- Holds the upper end of a coil spring that presses a robot's drive wheel to the floor.
- Heights are from the top of the chassis plate, which is 8 mm thick with a 6.6 mm hole on the post's axis.
- A lever's tail slides up and down round the post through a slot 14 long and 11 wide. The spring sits on the tail, normally at 28 mm; the tail moves from 15 to 48 mm.
- Spring: 12.6 mm inside, 72 mm long when the tail is at 28.
- A washer, 18 mm outside with a 6.4 mm hole, caps the spring and must be held down by the post.
- Pull along the post: up to 172 N.
- It stands beside a tyre on mopped floors. Two in each robot, 200 a year.

Spring seat plus fitted length gives the post's height: 28 + 72 = 100 mm. The slot gives its thickness. At 10 mm round it has 0.5 mm on each side in the 11 mm slot and 1.3 all round inside the spring.

An M6 thread in each end takes one screw through the chassis and one through the washer, so the post is a plain piece of bar, sawn and tapped. Both threads are 16 deep. The wall round them is 2 mm, and 172 N over about 50 mm² is under 4 MPa.

Stainless 303 cuts freely and needs no paint, which the lever would rub off beside a wet tyre.

CAD program (CadQuery, mm):

```python
"""Spring post."""

import cadquery as cq

PITCH = {2: 0.4, 2.5: 0.45, 3: 0.5, 4: 0.7, 5: 0.8, 6: 1, 8: 1.25}
CHASSIS_Z = 70
CHASSIS_T = 8
FLOOR_Z = CHASSIS_Z + CHASSIS_T
SWING_Z = 100
SWING_TAIL_T = 12  # the spring's seat
SPRING_FITTED = 72  # 4.6 N/mm, 83 N as fitted
SPRING_Z = SWING_Z + SWING_TAIL_T / 2
SPRING_POST_D = 10
SPRING_POST_L = SPRING_Z + SPRING_FITTED - FLOOR_Z


def tap(body, face, d, depth):
    """A blind thread, with its core hole three pitches deeper."""
    body = body.faces(face).workplane().hole(d, depth)
    return body.faces(face).workplane().hole(d - PITCH[d], depth + 3 * PITCH[d])


part = cq.Workplane("XY").circle(SPRING_POST_D / 2).extrude(SPRING_POST_L)
part = tap(part, ">Z", 6, 16)
part = tap(part, "<Z", 6, 16)

result = part
```
